The wrist reducer of a robot is put in through a hole in the side of the forearm. This piece then ties the reducer's output hub to the forearm. Measure from the hub's face, outward positive.
- Hub: 64 mm outside, sixteen M3 on a 54 mm circle.
- Forearm: 95 mm seat, its floor level with the hub's face and its rim at +7; six M3 on an 88 mm circle at 30°, 90° and so on. Inside the seat the hole is 82 mm.
- A gasketed cover lies on the rim, and one of its M3 screws passes at 180° on the 88 mm circle.
- A 13 mm pulley hub turns in the centre.
- Peak torque 43 N m; 1.4 kN along the axis in a crash.
- Hub and seat must share one axis.
- Quantity: 300 a year.

Hub and forearm must run true to each other, so the piece has two pilots turned in one chucking: its rim in the 95 mm seat, and a lip 3 mm deep that reaches over the 64 mm hub. The lip is 72 mm outside and clears the forearm's hole.

The plate is 7 mm thick, flush with the rim for the cover's gasket. All 22 screw heads are therefore sunk 3.2 mm, which leaves 3.8 mm under them. At 43 N m the outer six carry 43 / 0.044 / 6 = 163 N each, and the inner sixteen 100 N, within what friction under a tight M3 holds. In a crash the outer six share 1.4 kN, about 230 N each.

A plain 3.4 mm hole lets the cover's screw through, and a 22 mm bore clears the turning pulley hub by 4.5 mm.

6061-T6 is strong enough at these loads and saves weight at the arm's far end.

The model, in build123d:

```python
"""J5 hub plate."""

import math
from collections import namedtuple
from build123d import *

STOCK = 2
LEAD = 0.5  # lead-in chamfer
SLIP = 0.04  # a pilot is this much under its bore
PITCH = {3: 0.5, 4: 0.7, 5: 0.8, 6: 1, 8: 1.25, 12: 1.75}
CLEARANCE = {3: 3.4, 4: 4.5, 5: 5.5, 6: 6.6, 8: 9}
COUNTERBORE = {3: 6, 4: 8, 5: 10, 6: 11, 8: 15}
DRILL_POINT = 140
Reducer = namedtuple("Reducer", "size outer circle count screw hub hub_circle hub_count width rise bore shaft")
SIZE_17 = Reducer(17, 80, 74, 12, 3, 64, 54, 16, 19, 11, 0, 18)
PILOT_DEPTH = 3
FOREARM_RIGHT = 81
SIDE_SCREWS = [(-44, 0), (95, -44), (95, 44), (205, -44), (205, 44), (285, 0)]
J5_RING_FACE = 63
HUB_PLATE_DIAMETER = 95
HUB_PLATE_CIRCLE = 88
J5_HUB_FACE = J5_RING_FACE + SIZE_17.rise
WAY = {"+X": (1, 0, 0), "-X": (-1, 0, 0), "+Y": (0, 1, 0), "-Y": (0, -1, 0), "+Z": (0, 0, 1), "-Z": (0, 0, -1)}
Holes = namedtuple("Holes", "kind points out d depth lead", defaults=[0])


def unit(way):
    return Vector(WAY[way]) if isinstance(way, str) else Vector(way).normalized()


def across(axis, level):
    """The sketch plane across an axis; its u and v are the other two axes, in the order x, y, z."""
    return {"X": Plane.YZ.offset(level), "Y": Plane.XZ.offset(-level), "Z": Plane.XY.offset(level)}[axis]


def facing(point, out, side=None):
    """The place whose z points the way out."""
    z = unit(out)
    return Location(Plane(point, x_dir=unit(side or ("+Y" if abs(z.X) > 0.9 else "+X")), z_dir=z))


def polar(r, angle, centre=(0, 0)):
    return centre[0] + r * math.cos(math.radians(angle)), centre[1] + r * math.sin(math.radians(angle))


def bolt_circle(diameter, count, start=0):
    return [polar(diameter / 2, start + 360 * k / count) for k in range(count)]


def on(place, points, z=0):
    """Points of a place's xy plane, in the frame that holds the place."""
    return [tuple((place * Pos(x, y, z)).position) for x, y in points]


def wrap(circles, inset=0):
    """The outline drawn round circles (u, v, r), anticlockwise; a negative radius bends it inward."""
    circles = [(u, v, r - inset) for u, v, r in circles]
    runs = []
    for (u0, v0, r0), (u1, v1, r1) in zip(circles, circles[1:] + circles[:1]):
        heading = math.atan2(v1 - v0, u1 - u0) + math.asin((r0 - r1) / math.hypot(u1 - u0, v1 - v0))
        right = Vector(math.sin(heading), -math.cos(heading))
        runs.append((Vector(u0, v0) + right * r0, Vector(u1, v1) + right * r1))
    edges = []
    for (a, b), (c, _) in zip(runs, runs[1:] + runs[:1]):
        edges.append(Edge.make_line(a, b))
        if (c - b).length > 1e-6:
            edges.append(Edge.make_tangent_arc(b, (b - a).normalized(), c))
    return Face(Wire(edges))


def prism(face, axis, a, b, draft=0):
    """A face drawn from level a to level b along an axis, narrowing by the draft."""
    solid = Solid.extrude_taper(face, Vector(0, 0, abs(b - a)), draft) if draft else Solid.extrude(face, Vector(0, 0, abs(b - a)))
    return across(axis, a) * (solid if (b > a) != (axis == "Y") else solid.mirror(Plane.XY))


def broken(profile):
    """A turned outline (r, z, chamfer) as plain points."""
    points = []
    for before, corner, after in zip(profile[-1:] + profile[:-1], profile, profile[1:] + profile[:1]):
        here = Vector(corner[:2])
        sides = (before, after) if corner[2:] else ()
        points += [tuple(here + (Vector(p[:2]) - here).normalized() * corner[2])[:2] for p in sides] or [corner]
    return points


def spun(profile):
    return Solid.revolve(Face(Wire.make_polygon([(r, 0, z) for r, z in broken(profile)])), 360, Axis.Z)


def turn(profile):
    """Revolves an outline (r, z, chamfer) about z."""
    with BuildSketch(Plane.XZ) as section:
        Polygon(*broken(profile), align=None)
    revolve(section.sketch, Axis.Z)


def pilot_size(holes):
    return round(holes.d - PITCH[holes.d], 2) if holes.kind.startswith("tap") else round(holes.d - 0.2, 1)


def pilot_depth(holes):
    return holes.depth + (2 * PITCH[holes.d] if holes.kind == "tap" else 1)


def hole_shapes(holes):
    r, depth, lead = holes.d / 2, holes.depth, holes.lead
    if holes.kind == "mark":
        start, end = map(Vector, holes.points)
        return [facing(start, holes.out, end - start) * prism(wrap([(0, 0, r), ((end - start).length, 0, r)]), "Z", -depth, STOCK)]
    outline = [(0, 0), (r + lead, 0), (r, -lead), (r, -depth)] if lead else [(0, 0), (r, 0), (r, -depth)]
    if holes.kind in ("tap", "ream"):
        small, deep = pilot_size(holes) / 2, pilot_depth(holes)
        outline += [(small, -depth), (small, -deep), (0, -deep - small / math.tan(math.radians(DRILL_POINT / 2)))]
    else:
        outline = [(0, 0), (r, 0), (0, -r)] if holes.kind == "sink" else outline + [(0, -depth)]
    tool = spun(outline)
    return [facing(point, holes.out) * tool for point in holes.points]


def drill(sets):
    for holes in sets:
        add(hole_shapes(holes), mode=Mode.SUBTRACT)


def moved(points, out, by):
    return [tuple(Vector(p) + unit(out) * by) for p in points]


def clear(points, out, size, depth):
    return Holes("drill", points, out, CLEARANCE[size], depth)


def counterbored(points, out, size, grip, above):
    """Holes for cap screws whose heads bear at the points."""
    return [Holes("flat", moved(points, out, above), out, COUNTERBORE[size], above), clear(points, out, size, grip)]


def hub_holes(reducer):
    return bolt_circle(reducer.hub_circle, reducer.hub_count, 180 / reducer.hub_count)


HUB_PLATE_SCREWS = [polar(HUB_PLATE_CIRCLE / 2, a) for a in (-150, -90, -30, 30, 90, 150)]


def pilot(d, slip=SLIP):
    return (d - slip) / 2


HUB_PLATE_THICK, FINE_SINK = FOREARM_RIGHT - J5_HUB_FACE, 3.2
HUB_PLATE = [(11, 0), (SIZE_17.hub / 2, 0), (SIZE_17.hub / 2, -PILOT_DEPTH, LEAD), (SIZE_17.hub / 2 + 4, -PILOT_DEPTH), (SIZE_17.hub / 2 + 4, 0), (pilot(HUB_PLATE_DIAMETER), 0, LEAD), (pilot(HUB_PLATE_DIAMETER), HUB_PLATE_THICK), (11, HUB_PLATE_THICK)]
HUB_PLATE_HOLES = [
    *counterbored(on(Pos(0, 0, HUB_PLATE_THICK - FINE_SINK), hub_holes(SIZE_17) + HUB_PLATE_SCREWS), "+Z", 3, HUB_PLATE_THICK - FINE_SINK, FINE_SINK),
    clear(on(Pos(0, 0, HUB_PLATE_THICK), SIDE_SCREWS[:1]), "+Z", 3, HUB_PLATE_THICK),
]

with BuildPart() as plate:
    turn(HUB_PLATE)
    drill(HUB_PLATE_HOLES)

result = plate.part
```
